Four weak fingers are swung together by a motor-driven frame. This part lies behind them and passes all their force, closing and opening, to a load cell in that frame.

Origin: the knuckle axis at mid-hand; x along the fingers, y to the palm, z to the little finger.

The frame's bar fills x 22 to 42, up to y −8, and must never be touched. The cell's free end faces the palm at y −9. It is 12 mm wide, with M3 threads at x 32, z 1.5 and 8.5, and it ends at z 12.5. It lies in a slot in the bar, x 25.3 to 38.7 and z −38 to 36.5. On the thumb side the frame's arm rises beside the bar to y −1, with its face at z −38; it must not be touched either.

A sling 25 mm wide, centred at x 34, loops round the fingers. It is fixed on the thumb side by two 2.2 mm tapping screws at y 3.5 and 9.5, and peels off a hook patch on the other side. The fingers are about 76 mm wide together at the root and slightly curled. The peak is 50 N at x 60. One per unit, 150 units a year.

Fingers need a shape, not a flat board, and sintered PA12 gives it without tooling. The plate has four flutes side by side, 2.5 mm deep, one for each finger. It narrows from 76 to 62 mm and curves 17 mm toward the palm at its tip, to follow the curl.

It is 2.2 mm thick. Flat, it would see 50 N × 18 mm / 61 mm³ = 15 MPa where it leaves the bar. The flutes make the section 4.7 mm deep and over twice as stiff, but no stronger: alone, their ridges would see about 16 MPa there. The bridge's slope thickens that root, so the most they see is 50 N × 12 mm / 67 mm³ = 9 MPa, at x 48. Sintered PA12 breaks at some 45 MPa.

A 5.1 mm bridge crosses the frame's bar 0.7 mm clear of it, and fills the flutes there. A square end at x 42 would leave a step, up to 2.7 mm high, across the backs of the fingers, which can make them sore. So the bridge slopes down from x 42, 2 mm in 10, and runs out in the flutes before x 52. It touches down only on the last 16 mm of the cell, with two countersunk screws. Any contact with the bar would hide force from the cell.

A 3 mm cheek at each side carries the sling, so opening force also passes through the cell. The thumb-side cheek has a boss for the two screws; the other gives the hook patch a flat face. The boss is 5.2 mm thick, and its holes run through to the forefinger's side. The screws are 4.5 mm long. Through 1.5 mm of webbing, 6.5 mm ones would end only 0.2 mm below that face, and their tips would come out once the webbing is squeezed. The short ones go 3 mm into the boss, and would stay 0.7 mm below the face even with no webbing at all. The sling pulls across them, not out.

The part in FreeCAD (millimetres):

```python
"""Finger plate."""

import math
import FreeCAD as App
import Part
from FreeCAD import Vector

SINK_HEAD, CLEAR = 6.72, 3.4  # M3 countersunk screws
FINGER_CELL_SIZE, FINGER_CELL_ALONG = (50, 12, 5), (4, 11, 39, 46)
CELL_PAD = 16
FINGER_ARM_Z = (-45.8, -38)
FINGER_BAR, BAR_ROOF, CELL_PLAY = ((22, 42), (-18, -8), 47), 4, 0.7  # the plate and its sling hang on the load cell in the bar, and clear the frame all round
FINGER_PLATE = [(23, -8, 38), (42, -8, 38), (60, -5, 37), (74, 1, 34), (83, 9, 31)]  # x, y of the crest before the loft moves it 0.9 toward the palm, half width
FINGER_PLATE_Z, FLUTES, FLUTE_DEEP, FINGER_PLATE_T, BRIDGE_Y = 3, 4, 2.5, 2.2, -2.2
BRIDGE_SLOPE = (10, -4.2)  # past the bar the bridge runs out in the flutes: the slope's length, and the y of its end, sunk in the plate
FINGER_CHEEKS = ((-37.3, -34.3), (42, 45))
SLING_X = 34
SLING_SCREWS_Y = (3.5, 9.5)


def tangents(circles):
    """The straight runs of a line laid round circles (x, y, r) in turn: to the left round r > 0, to the right round r < 0, through a corner at r = 0."""
    runs = []
    for (x0, y0, r0), (x1, y1, r1) in zip(circles, circles[1:]):
        heading = math.atan2(y1 - y0, x1 - x0) - math.asin((r1 - r0) / math.hypot(x1 - x0, y1 - y0))
        right = Vector(math.sin(heading), -math.cos(heading), 0)
        runs.append((Vector(x0, y0, 0) + right * r0, Vector(x1, y1, 0) + right * r1))
    return runs


def contour(circles):
    """The face inside a closed line laid counterclockwise round the circles."""
    runs = tangents([*circles, circles[0]])
    edges = []
    for k, (a, b) in enumerate(runs):
        edges.append(Part.LineSegment(a, b).toShape())
        following = (k + 1) % len(runs)
        c, d = runs[following]
        x, y, r = circles[following]
        if r:
            outward = (b - a).normalize() - (d - c).normalize()
            middle = Vector(x, y, 0) + outward.normalize() * abs(r)
            edges.append(Part.Arc(b, middle, c).toShape())
    return Part.Face(Part.Wire(edges))


def raised(face, z0, z1):
    """The face drawn out from z0 to z1."""
    return face.translated(Vector(0, 0, z0)).extrude(Vector(0, 0, z1 - z0))


def slab(x, y, z):
    return Part.makeBox(x[1] - x[0], y[1] - y[0], z[1] - z[0], Vector(x[0], y[0], z[0]))


def rod(d, z0, z1, at=(0, 0)):
    return Part.makeCylinder(d / 2, z1 - z0, Vector(*at, z0))


FINGER_CELL_X = sum(FINGER_BAR[0]) / 2
FINGER_CELL_Y, FINGER_CELL_Z = FINGER_BAR[1][0] + BAR_ROOF, FINGER_ARM_Z[1] + 0.5
FINGER_PLATE_HOLES = [Vector(FINGER_CELL_X, FINGER_CELL_Y + 11, FINGER_CELL_Z + along) for along in FINGER_CELL_ALONG[2:]]


def flute_section(x, crest, half):
    """Four arches side by side, one over each finger."""
    step = 2 * half / FLUTES
    z = [FINGER_PLATE_Z - half + k * step for k in range(FLUTES + 1)]

    def arches(y, z):
        return [Part.Arc(Vector(x, y + FLUTE_DEEP, a), Vector(x, y, (a + b) / 2), Vector(x, y + FLUTE_DEEP, b)).toShape() for a, b in zip(z, z[1:])]

    def side(y0, y1, z):
        return Part.LineSegment(Vector(x, y0 + FLUTE_DEEP, z), Vector(x, y1 + FLUTE_DEEP, z)).toShape()

    back = crest + FINGER_PLATE_T
    return Part.Wire([*arches(crest, z), side(crest, back, z[-1]), *arches(back, z[::-1]), side(back, crest, z[0])])


def make_finger_plate():
    """The fluted plate, on a bridge with a cheek at each end for the sling."""
    (x0, x1), (_, y1), _ = FINGER_BAR
    top, (length, width, thick) = y1 + CELL_PLAY, FINGER_CELL_SIZE
    cheeks = [contour([(x0 - 1.5, top, 0), (x1 + 4, top, 0), (44, 11, 3), (23.5, 11, 3)]),
              contour([(20, -3, 4), (x0 + 1, top, 0), (x1 + 4, top, 0), (54, -2, 3), (52, 11, 3), (23, 11, 3)])]
    boss = (FINGER_CHEEKS[0][0], FINGER_CHEEKS[0][1] + 2.2)  # for the sling's screws, 4.5 long, whose tips must stay inside
    fluted = Part.makeLoft([flute_section(x, y + 0.9, w) for x, y, w in FINGER_PLATE], True, False, False, 8)
    slope = contour([(x1, top + 2, 0), (x1 + BRIDGE_SLOPE[0], BRIDGE_SLOPE[1], 0), (x1, BRIDGE_Y, 0)])

    plate = raised(slope, FINGER_CHEEKS[0][1], 2 * FINGER_PLATE_Z - FINGER_CHEEKS[0][1])  # no step across the backs of the fingers
    plate = plate.cut(fluted.translated(Vector(0, -1.5, 0)))  # the slope fills the flutes, but not the grooves behind their ridges
    plate = plate.multiFuse([
        fluted,
        slab((x0 + 0.5, x1), (top, BRIDGE_Y), (FINGER_CHEEKS[0][0], FINGER_CHEEKS[1][1])),
        *(raised(cheek, *z) for cheek, z in zip(cheeks, FINGER_CHEEKS)),
        raised(contour([(SLING_X, 0, 3.5), (SLING_X, SLING_SCREWS_Y[1], 3.5)]), *boss),
        slab((FINGER_CELL_X - width / 2, FINGER_CELL_X + width / 2),
             (FINGER_CELL_Y + thick, FINGER_CELL_Y + thick + 3),
             (FINGER_CELL_Z + length - CELL_PAD, FINGER_CELL_Z + length)),
    ]).removeSplitter()

    inward, outward = Vector(0, -1, 0), Vector(0, 1, 0)
    for at in FINGER_PLATE_HOLES:
        plate = plate.cut(Part.makeCylinder(CLEAR / 2, 11 - thick, at, inward))
        plate = plate.cut(Part.makeCone(SINK_HEAD / 2, CLEAR / 2, (SINK_HEAD - CLEAR) / 2, at, inward))
        plate = plate.cut(Part.makeCylinder(SINK_HEAD / 2, 3, at, outward))
    for y in SLING_SCREWS_Y:
        plate = plate.cut(rod(1.7, *boss, (SLING_X, y)))
    return plate.removeSplitter()


result = make_finger_plate()
Part.show(result)
```
